In the second reduction of a thin servo, an eight-tooth pinion (module 0.3, 20°, shift +0.5) drives this wheel at 5.4 mm centres and 3.5:1, up to 1,560 rpm and 45 mN m at stall. The wheel is fixed on a nine-tooth steel pinion of module 0.3 and shift +0.5, whose teeth there are cut down to 3.01 mm across the tips, and must run true with it. It has a room 9.2 mm wide and 1.7 mm high between the case's floor and the next wheel, past a 3 mm shaft whose axis is 6.0 mm from its own; mass counts, and 3,000 are needed a year.

The tooth load at stall is 45 mN m / 4.2 mm = 10.7 N. On a 1.1 mm face that is about 10 N per mm, light enough for 7075-T6, which I hard anodise against wear.

The ratio gives 28 teeth. A shift of −0.5 balances the pinion's and keeps the centres at 5.4 mm. The tip circle of 8.7 mm clears the walls by 0.25 mm and the shaft by 0.15 mm. Anodising thickens the teeth, so each is cut 0.025 mm thinner for the coat, besides 0.01 mm for backlash.

The hole is 3.0 mm, so it sits 0.01 mm tight on the pinion's tips and is centred by them. Three broached keys, 0.15 mm high, stand in the tooth gaps and take the torque, so the press need not. Hole and keys must be masked for the anodising: the coat would narrow the hole by 0.025 mm, which makes the press 0.035 mm, and thicken the keys as much, which already fill their gaps. A 0.1 mm chamfer leads the pinion in. The wheel is hobbed on this same hole, so teeth and seat share one axis.

The model, in CadQuery:

```python
"""Second wheel."""

from math import acos, cos, pi, radians, sin, tan
import cadquery as cq

MODULE, PRESSURE_ANGLE = 0.3, 20  # the first stages too have the finest hob's module
BACKLASH, CLOSE_BACKLASH, WHEEL_COAT = 0.01, 0.006, 0.025  # hard anodising thickens an aluminium tooth by WHEEL_COAT
FAST_WHEEL = (28, -0.5, 8.7, BACKLASH + WHEEL_COAT)
SLOW_PINION = (9, 0.5, 3.5, CLOSE_BACKLASH)
SECOND_FACE = 1.1
ROOT_ROUNDING = 0.2  # on the diameter
SLOW_SEAT = 3
SLOW_KEYS = 3
KEY_H = 0.15
PIN_CHAMFER = 0.1


def root_d(gear):
    teeth, shift, *_ = gear
    return MODULE * (teeth - 2.5 + 2 * shift)


def polar(radius, angle):
    return radius * cos(angle), radius * sin(angle)


def flank(gear, outer_d):
    """One involute flank from root to tip, as (radius, angle from the tooth's middle)."""
    teeth, shift, _, thinning = gear
    inner_d = root_d(gear) + ROOT_ROUNDING
    alpha = radians(PRESSURE_ANGLE)
    base = MODULE * teeth / 2 * cos(alpha)
    half = (pi / 2 + 2 * shift * tan(alpha) - thinning / MODULE) / teeth + tan(alpha) - alpha
    radii = [inner_d / 2 + (outer_d - inner_d) / 2 * k / 4 for k in range(5)]
    rolls = [acos(min(base / r, 1)) for r in radii]
    return [(r, half - tan(roll) + roll) for r, roll in zip(radii, rolls)]


def teeth_outline(gear):
    """Section of a spur gear with rounded roots and one tooth on +X."""
    teeth, _, tip, _ = gear
    points = flank(gear, tip)
    (inner, at_root), (outer, at_tip) = points[0], points[-1]
    pitch = 2 * pi / teeth
    section = cq.Workplane("XY").moveTo(*polar(inner, -at_root))
    for middle in (k * pitch for k in range(teeth)):
        section = (
            section
            .spline([polar(r, middle - half) for r, half in points[1:]], includeCurrent=True)
            .threePointArc(polar(outer, middle), polar(outer, middle + at_tip))
            .spline([polar(r, middle + half) for r, half in reversed(points[:-1])], includeCurrent=True)
            .threePointArc(polar(root_d(gear) / 2, middle + pitch / 2), polar(inner, middle + pitch - at_root))
        )
    return section.close()


def key_outlines(pinion, keys):
    """Corners of the pinion's tooth gaps that take its wheel's keys."""
    side = [(r, pi / pinion[0] - half) for r, half in flank(pinion, pinion[2])]
    gap = [*((r, -angle) for r, angle in side), *reversed(side)]
    return [[polar(r, pi / pinion[0] + 2 * pi * k / keys + angle) for r, angle in gap] for k in range(keys)]


def make_wheel(gear, face, seat, pinion, keys):
    """A wheel whose chamfered hole is centred on the tips of its pinion's stub teeth, and driven by keys between them."""
    wheel = (
        teeth_outline(gear)
        .extrude(face)
        .faces(">Z")
        .workplane(origin=(0, 0, face))
        .cskHole(seat - 2 * KEY_H, seat + 2 * PIN_CHAMFER, 90)
    )
    bore = cq.Workplane("XY").circle(seat / 2).extrude(face)
    for key in key_outlines(pinion, keys):
        bore = bore.cut(cq.Workplane("XY").polyline(key).close().extrude(face))
    return wheel.cut(bore)


WHEEL_2 = (FAST_WHEEL, SECOND_FACE, SLOW_SEAT, SLOW_PINION, SLOW_KEYS)

result = make_wheel(*WHEEL_2)
```
